A pinion under a slide's carriage needs fresh grease on its teeth without being uncovered. Design the piece that brings it there from a nipple on top of the carriage plate.

Datum: the pinion's axis for x and y, the plate's flat underside for depth. The pinion's tip radius is 26.96 mm, and its teeth lie 8.5 to 28.5 below the plate. The nipple's hole comes through the plate at x 57, y −4. The plate is 10 mm thick there and may be drilled for screws from above, from x 45 to 108 and between y −47 and 2. Nearer the pinion the gearbox sits on the plate, over an opening of 40 mm radius, and its spigot ends 5 above the plate's underside. One of its screws, at x 35.4, y −35.4, ends 0.6 above the underside.

Keep clear of a rib on the plate from y 1.5 on, and of the rack that passes along x: its top is 10 below the plate and its teeth start at y −24. Grease arrives at about 5 bar. The piece travels with the carriage, upright or level. 300 a year.

The outlet has to stay close to the teeth without touching them. The shoe's front face stands at x 28, which leaves 1 mm to the tips.

It is milled from 6061-T6 bar. A 4 mm bore, 21 deep, comes down from the nipple, and a 3 mm drilling from the front face meets it 18.5 below the plate, at the middle of the teeth. Two straight holes make the whole passage, with no plug.

The body is 24 deep and ends 3.5 mm short of the rack's teeth. Beyond that only an arm 8 thick goes on, passing 2 mm above the rack. It gives room for the second of two M4 screws, set apart in both directions so that the shoe can't turn into the pinion. The top is flat, for sealant against the plate.

The model, in CadQuery:

```python
"""Grease shoe. Under the plate, on flange sealant: it lays the grease on the pinion's teeth, which carry it along the whole rack.

x runs from the carriage's near end, y from the slide's middle, z up from the slide's underside:
the pinion's axis stands at x 62, y 22.5, and the plate's underside lies at z 57."""

import cadquery as cq

HEIGHT = 75
TAP_DRILL = {3: 2.5, 4: 3.3, 5: 4.2, 6: 5, 8: 6.8}
RUN_OUT = 3  # drilled depth under a blind thread
RACK_S = 17
RACK_Z = 30
PINION_W = 20
PINION_Z = RACK_Z + (RACK_S - PINION_W) / 2
PLATE_T = 18
PLATE_Z = HEIGHT - PLATE_T
GALLERY_W = 3
NIPPLE_X, NIPPLE_Y = 119, 18.5  # the nipple's hole in the plate
SHOE_X0, SHOE_X1, SHOE_FRONT, SHOE_STEP, SHOE_BACK = 90, 157, -9, 2, 23.5  # its nose stands 1 from the pinion's tips
SHOE_H, SHOE_ARM_T, SHOE_BORE, SHOE_BORE_DEEP, OUTLET_LEVEL = 24, 8, 4, 21, PINION_Z + PINION_W / 2
SHOE_SCREWS = [(150, -3), (133, 12)]


def level(z):
    return cq.Workplane("XY", origin=(0, 0, z))


def tapped(body, points, size, depth):
    """A blind thread and the tap drill's hole under it."""
    body = body.pushPoints(points).hole(size, depth)
    return body.pushPoints(points).hole(TAP_DRILL[size], depth + RUN_OUT)


def shoe_outline():
    low, arm = PLATE_Z - SHOE_H, PLATE_Z - SHOE_ARM_T
    return [(SHOE_STEP, low), (SHOE_BACK, low), (SHOE_BACK, PLATE_Z), (SHOE_FRONT, PLATE_Z), (SHOE_FRONT, arm), (SHOE_STEP, arm)]


end = cq.Workplane("YZ", origin=(SHOE_X0, 0, 0))
shoe = end.polyline(shoe_outline()).close().extrude(SHOE_X1 - SHOE_X0)
shoe = tapped(shoe.copyWorkplane(level(PLATE_Z)), SHOE_SCREWS, 4, SHOE_ARM_T)
shoe = shoe.pushPoints([(NIPPLE_X, NIPPLE_Y)]).hole(SHOE_BORE, SHOE_BORE_DEEP)
gallery = (
    cq.Workplane("YZ", origin=(SHOE_X0, 0, 0))
    .center(NIPPLE_Y, OUTLET_LEVEL)
    .circle(GALLERY_W / 2)
    .extrude(NIPPLE_X - SHOE_X0)
)

result = shoe.cut(gallery)
```
